The knife drive of a mower sits on this part, which fixes the direction of the crank's axis. Sizes are from that axis, y toward the machine.

- Crank housing on top: a 90 mm nose passes through, and a 176 mm flange seats on the part with six M8 screws on a 152 mm circle.
- Below: a round steel guard, 190 mm outside, joined permanently.
- Two upright steel webs, 10 mm thick with inner faces at x ±50, run back to y 144 and carry the head. They are joined permanently too.
- The housing's seat must be flat and square to the axis in the finished head.
- Peak crank torque is 55 N m. Two opposed rods pull with 2,750 N each, 23 mm apart in height.
- Outdoors; ten a year.

Guard and webs are steel and joined for good, so the plate is weldable S235. Welding will warp it, and that sets the process: it is laser-cut from 12 mm, welded in, and only then faced to 10 mm under the housing and tapped. Two 6.6 mm holes in the tail hold it in the welding fixture.

The round part matches the guard's 190 mm. The tail is 140 mm wide and reaches y 150, which leaves a 10 mm ledge outside each web for a fillet weld. Beyond the faced area it keeps its 12 mm. The 90.4 mm bore clears the housing's nose.

The loads on the screws are small. The torque puts 55 / 0.076 / 6 = 121 N of shear on each, and the rods' couple of 63 N m adds less than 300 N of pull. Eight turns of M8 thread in 10 mm of steel are plenty.

The model, in FreeCAD:

```python
"""Head plate."""

import math

import FreeCAD as App
import Part
from FreeCAD import Vector

NECK_HALF = 70
GUARD_D = 190
HEAD_T = 10
FLANGE_PCD = 152
NOSE_D = 90
HEAD_BLANK_T, HEAD_FIXTURE = 12, (70, 130)  # the plate before it is faced, and two holes for the fixture
CLEAR = {3: 3.4, 4: 4.5, 5: 5.5, 6: 6.6, 8: 9, 10: 11, 12: 13.5}  # ISO 273 medium clearance holes
SIDES = (-1, 1)


def circle_of(pcd, count, z, start=0):
    angles = [math.radians(start + 360 * k / count) for k in range(count)]
    return [Vector(pcd / 2 * math.cos(a), pcd / 2 * math.sin(a), z) for a in angles]


def pair_of(pitch, y=0, z=0, x=0):
    return [Vector(x + s * pitch / 2, y, z) for s in SIDES]


def drill(shape, points, d, depth):
    """Plain holes; a thread that runs right through is such a hole at its major diameter."""
    return shape.cut([Part.makeCylinder(d / 2, depth, p) for p in points])


HEAD_TAIL = 150
TAIL_R = 10


def head_blank():
    # the neck's sides run into the round guard here
    neck_y = math.sqrt((GUARD_D / 2) ** 2 - NECK_HALF ** 2)
    x, y = NECK_HALF - TAIL_R, HEAD_TAIL - TAIL_R
    k = TAIL_R * math.sqrt(0.5)

    guard_left = Vector(-NECK_HALF, neck_y, 0)
    guard_right = Vector(NECK_HALF, neck_y, 0)
    right_low = Vector(NECK_HALF, y, 0)
    right_high = Vector(x, HEAD_TAIL, 0)
    left_high = Vector(-x, HEAD_TAIL, 0)
    left_low = Vector(-NECK_HALF, y, 0)

    outline = Part.Wire([
        Part.Arc(guard_left, Vector(0, -GUARD_D / 2, 0), guard_right).toShape(),
        Part.LineSegment(guard_right, right_low).toShape(),
        Part.Arc(right_low, Vector(x + k, y + k, 0), right_high).toShape(),
        Part.LineSegment(right_high, left_high).toShape(),
        Part.Arc(left_high, Vector(-x - k, y + k, 0), left_low).toShape(),
        Part.LineSegment(left_low, guard_left).toShape(),
    ])
    plate = Part.Face(outline).extrude(Vector(0, 0, HEAD_BLANK_T))
    return drill(plate, [Vector(0, 0, 0)], NOSE_D + 0.4, HEAD_BLANK_T)


plate = head_blank()
# the guard is faced down to HEAD_T, the end of the tail stays at full thickness
plate = plate.cut(Part.makeBox(2 * GUARD_D, 1.5 * GUARD_D, HEAD_BLANK_T, Vector(-GUARD_D, -GUARD_D, HEAD_T)))
plate = drill(plate, circle_of(FLANGE_PCD, 6, 0), 8, HEAD_T)
plate = drill(plate, pair_of(*HEAD_FIXTURE), CLEAR[6], HEAD_BLANK_T)

result = plate
Part.show(result)
```
